Each driven wheel of a small indoor robot needs a housing that joins its gearmotor, its axle bearings and the floor plate. Distances run outward from the gearbox's face, along the axle.
- Gearbox: 42 mm body, 25 mm pilot, four M4 threads 10 mm deep on a 35 mm circle.
- A coupling, 20 mm across, lies from 3 to 26 mm. Its two set screws, at 7 and 22 mm, must be reached from above.
- The axle runs in two 6001 bearings (12 x 28 x 8). Its shoulder meets the inner one at 30 mm; the wheel's hub meets the outer one at 57 mm.
- The wheel's disc turns from 63 mm on.
- The floor plate lies 32.5 mm below the axle, with 5.5 mm holes under it at 12 and 44 mm.
- Worst wheel load: 415 N upward at 88.5 mm.
- Four a year.

The wheel hangs outside its bearings, so they go as far apart as the axle allows: 30 to 38 and 49 to 57 mm. The outer one then takes 415 x 54.5 / 19 = 1.2 kN.

I mill the block from 6061-T6 bar. One 25 mm bore takes the gearbox's pilot and clears the coupling by 2.5 mm all round. From the other end, a seat for both bearings is bored in line with it, down to a shoulder at 30 mm.

Four holes run the full 57 mm, so long M4 screws clamp the gearbox from the wheel's side. They pass the bearing seat with only 1.3 mm of wall, so they are drilled from both ends, with 5 mm relief over the first 30 mm.

The top is a 44 mm round, and its flanks run straight to a 28 mm foot with two M5 threads. Two 5 mm holes in the top let a key reach the set screws. The block is anodised, with its seats masked.

The model, in build123d:

```python
"""Wheel block."""

import math
from build123d import *

PLATE_T = 5
LEAD = 0.5  # lead-in chamfer
PITCH = {3: 0.5, 4: 0.7, 5: 0.8, 6: 1.0, 8: 1.25}
CLEAR = {3: 3.4, 4: 4.5, 5: 5.5, 6: 6.6}
THREAD_DEPTH = {4: 13, 5: 12, 6: 14, 8: 16}
BEARING_6001 = (12, 28, 8, 17.1)
SEAT_6001 = BEARING_6001[1] - 0.02
BOTTOM_Z = 25
BOTTOM_TOP = BOTTOM_Z + PLATE_T
WHEEL_D = 125
AXLE_Z = WHEEL_D / 2
MOTOR_PILOT = 25
MOTOR_PCD = 35
FLAT_FROM = 3
COUPLING_L = 23
COUPLING_HUB = 8
COUPLING_SET_AT = (FLAT_FROM + COUPLING_HUB / 2, FLAT_FROM + COUPLING_L - COUPLING_HUB / 2)
BLOCK_D, BLOCK_FOOT, BLOCK_L, BLOCK_FOOT_AT, BLOCK_RELIEF, KEY_HOLE_D = 44, 28, 57, (12, 44), 5, 5
BLOCK_SEAT = 30
UNDER = (Align.CENTER, Align.CENTER, Align.MAX)
FLIP = Rot(180, 0, 0)


def facing(origin, z, x=None):
    """A place whose z axis points along z."""
    return Plane(origin, x_dir=x, z_dir=z).location


def polar(angle, r, across=0.0):
    c, s = math.cos(math.radians(angle)), math.sin(math.radians(angle))
    return r * c - across * s, r * s + across * c


def down(points, z):
    return [Pos(x, y, z) for x, y in points]


def up(points, z):
    return [Pos(x, y, z) * FLIP for x, y in points]


MOTOR_HOLES = [polar(45 + 90 * k, MOTOR_PCD / 2) for k in range(4)]


def bore(d, depth, *places, lead=0.0):
    """A flat-bottomed hole down from each place."""
    with Locations(*places):
        Cylinder(d / 2, depth, align=UNDER, mode=Mode.SUBTRACT)
        if lead:
            Cone(d / 2, d / 2 + lead, lead, align=UNDER, mode=Mode.SUBTRACT)


def pilot_depth(size, depth):
    return depth + 3 * PITCH[size]


def tapped(size, *places, depth=None):
    """A blind tapped hole with its deeper tap drill."""
    depth = depth or THREAD_DEPTH[size]
    bore(size, depth, *places)
    bore(size - PITCH[size], pilot_depth(size, depth), *places)


BLOCK_DROP = AXLE_Z - BOTTOM_TOP
KEY_HOLES = [facing((0, BLOCK_D / 2, z), (0, 1, 0)) for z in COUPLING_SET_AT]
BLOCK_TAPS = [facing((0, -BLOCK_DROP, z), (0, -1, 0)) for z in BLOCK_FOOT_AT]

r, toe = BLOCK_D / 2, BLOCK_FOOT / 2
x, y = polar(math.degrees(math.acos(r / math.hypot(toe, BLOCK_DROP)) - math.atan2(BLOCK_DROP, toe)), r)  # where a flank leaves the round top
with BuildPart() as block:
    with BuildSketch():
        with BuildLine():
            Polyline((-x, y), (-toe, -BLOCK_DROP), (toe, -BLOCK_DROP), (x, y))
            ThreePointArc((x, y), (0, r), (-x, y))
        make_face()
    extrude(amount=BLOCK_L)
    bore(MOTOR_PILOT, BLOCK_L, FLIP, lead=LEAD)  # takes the gearbox's 25 mm pilot, and the coupling
    bore(SEAT_6001, BLOCK_L - BLOCK_SEAT, (0, 0, BLOCK_L), lead=LEAD)  # a 6001 bearing at each end
    bore(CLEAR[4], BLOCK_L, *down(MOTOR_HOLES, BLOCK_L))
    bore(BLOCK_RELIEF, BLOCK_SEAT, *up(MOTOR_HOLES, 0))  # the long holes are drilled from both ends
    bore(KEY_HOLE_D, r, *KEY_HOLES)  # ways for the coupling's set screws
    tapped(5, *BLOCK_TAPS)

result = block.part
```
